- Turns a motor's rotation into the stroke of a diaphragm pump: 2.25 mm throw, 3,200 rpm.
- Datum: shaft axis at the middle of the rod's bearing, z toward the motor; mm.
- Shaft: 5 across, ending at z = -10, with a flat 0.5 deep on its last 7. A 7 mm step at z = 2.5 is the stop.
- Bearing: 12 x 21 x 5, inner ring 14.9 outside. The ring must grip the journal without losing its running clearance.
- Rod: 7 wide, centred on the bearing. Rod, bearing and discs weigh about 20 g and should be partly balanced.
- Room: 16.5 from the axis on each side, with a cover at z = -13.
- Load: 56 N on the bearing, 0.14 N m at peak.
- Numbers: one a pump, 1,000 a year.

Balance wants weight in little room, so I choose brass, three times as dense as aluminium and easy to cut. The piece is milled, and then the journal is fine-turned to k6, 12.001 to 12.012 mm. A looser journal could creep in the ring, and a larger one would take up the balls' clearance.

With the 5 mm bore set 2.25 mm off centre, the journal's thin side is still 6.0 - 2.25 - 2.5 = 1.25 mm.

Next to the journal a 14 mm shoulder stops the bearing. It is smaller than the 14.9 mm inner ring, so it touches nothing else. At 1.7 mm long it also keeps the hub 0.7 mm off the rod.

The hub is 6 mm long with a 9.5 mm radius, which gives an M3 set screw a long thread on to the shaft's flat. Opposite the throw it grows to 13 mm radius as a counterweight, 3.5 mm inside the room's walls.

CAD program (build123d, mm):

```python
"""Eccentric. About the motor shaft, with the bearing's middle on z = 0."""

from build123d import *

THROW = 2.25
SHAFT_D = 5
BEARING_BORE = 12
BEARING_W = 5
JOURNAL_D = BEARING_BORE + 0.01
SHOULDER_D, SHOULDER_L, HUB_R, HUB_L, WEIGHT_R, WEIGHT_FROM = 14, 1.7, 9.5, 6, 13, 3.5
HUB_Y = BEARING_W / 2 + SHOULDER_L + HUB_L / 2
UP = (Align.CENTER, Align.CENTER, Align.MIN)
DOWN = (Align.CENTER, Align.CENTER, Align.MAX)


def counterweight():
    """The hub with its segment, opposite the throw."""
    with BuildSketch() as sketch:
        Circle(WEIGHT_R)
        with Locations((WEIGHT_FROM, 0)):
            Rectangle(2 * WEIGHT_R, 3 * WEIGHT_R, align=(Align.MAX, Align.CENTER), mode=Mode.SUBTRACT)
        Circle(HUB_R)
        step = lambda: sketch.vertices().filter_by(lambda v: abs(v.X - WEIGHT_FROM) < 0.01).group_by(lambda v: abs(v.Y))
        fillet(step()[-1], 0.5)
        fillet(step()[0], 2.2)
    return sketch.sketch


with BuildPart() as eccentric:
    with Locations((-THROW, 0)):
        Cylinder(JOURNAL_D / 2, BEARING_W)
    chamfer(eccentric.edges().sort_by(Axis.Z)[-1], 0.3)
    with Locations((-THROW, 0, -BEARING_W / 2)):
        Cylinder(SHOULDER_D / 2, SHOULDER_L, align=DOWN)
    with BuildSketch(Plane.XY.offset(-HUB_Y)):
        add(counterweight())
    extrude(amount=HUB_L / 2, both=True)
    with Locations((0, 0, BEARING_W / 2)):
        CounterSinkHole(SHAFT_D / 2, SHAFT_D / 2 + 0.3, counter_sink_angle=90)
    with Locations(Plane.XZ), Locations((0, -HUB_Y)):
        Cylinder(1.5, WEIGHT_R, align=UP, mode=Mode.SUBTRACT)

result = eccentric.part
```
